- A fixed pin on which an intermediate gear turns, in the wheel drive of a pipe crawler.
- It stands in an aluminium wall 5.5 mm thick, in a 5.98 mm hole, chamfered 0.3 mm at its outer mouth. The wall's outer face is the datum.
- The gear's sintered bronze bush has a 6.01 mm bore and lies from 0.3 to 5.3 mm outside the datum.
- A cover closes the space at 5.5 mm.
- Behind the wall are motors and wiring, so nothing may stand out there.
- Load: 260 N across the pin at its worst, 2.85 mm outside the datum. The gear turns at up to 120 rpm in both directions, in grease.
- The pin isn't replaced in service.
- Quantity: 800 a year.

The pin is held at one end only, so I check the root first, where the hole's chamfer ends: 260 x 3.15 = 820 N mm over 21 mm³ is 39 MPa. Strength is no issue; wear and the grip in the soft wall are.

I turn it from 420 stainless, harden it to 52 HRC and grind both diameters. The seat is 6.008 mm, an interference of 0.028 in the wall. The journal is 5.98 mm, which gives the bush 0.03 mm of clearance.

The seat is 4.7 mm long, so the inner end stays 0.8 mm inside the wall. With the lead-ins taken off, the pressure on the aluminium's edge peaks near 100 MPa, which 6061 bears. The journal ends at 5.3 mm, level with the bush and 0.2 mm short of the cover. Both ends are tapered to enter hole and bush.

The part in build123d (millimetres):

```python
"""Idler pin. Its inner end is at z = 0, and the wall's outer face at z = 4.7."""

from build123d import *

LEAD_IN = 0.3
IDLER_PIN_D = 6
IDLER_PIN_L = 10
IDLER_PIN_SEATED = 4.7


def outline(plane, points):
    """A polygon; a third number rounds that corner."""
    with BuildSketch(plane) as sketch:
        Polygon(*[p[:2] for p in points], align=None)
        for x, y, r in (p for p in points if len(p) > 2):
            fillet(sketch.vertices().sort_by_distance((x, y, 0))[0], r)
    return sketch.sketch


def turn(profile):
    revolve(outline(Plane.XZ, profile), Axis.Z)


IDLER_PRESSED, IDLER_JOURNAL = IDLER_PIN_D / 2 + 0.004, IDLER_PIN_D / 2 - 0.01  # radii: m6 in the chassis, f7 in the bush
IDLER_PIN_PROFILE = [(0, 0), (IDLER_PIN_D / 2 - LEAD_IN, 0), (IDLER_PRESSED, 2 * LEAD_IN), (IDLER_PRESSED, IDLER_PIN_SEATED), (IDLER_JOURNAL, IDLER_PIN_SEATED),
                     (IDLER_JOURNAL, IDLER_PIN_L - 2 * LEAD_IN), (IDLER_PIN_D / 2 - LEAD_IN, IDLER_PIN_L), (0, IDLER_PIN_L)]

with BuildPart() as pin:
    turn(IDLER_PIN_PROFILE)

result = pin.part
```
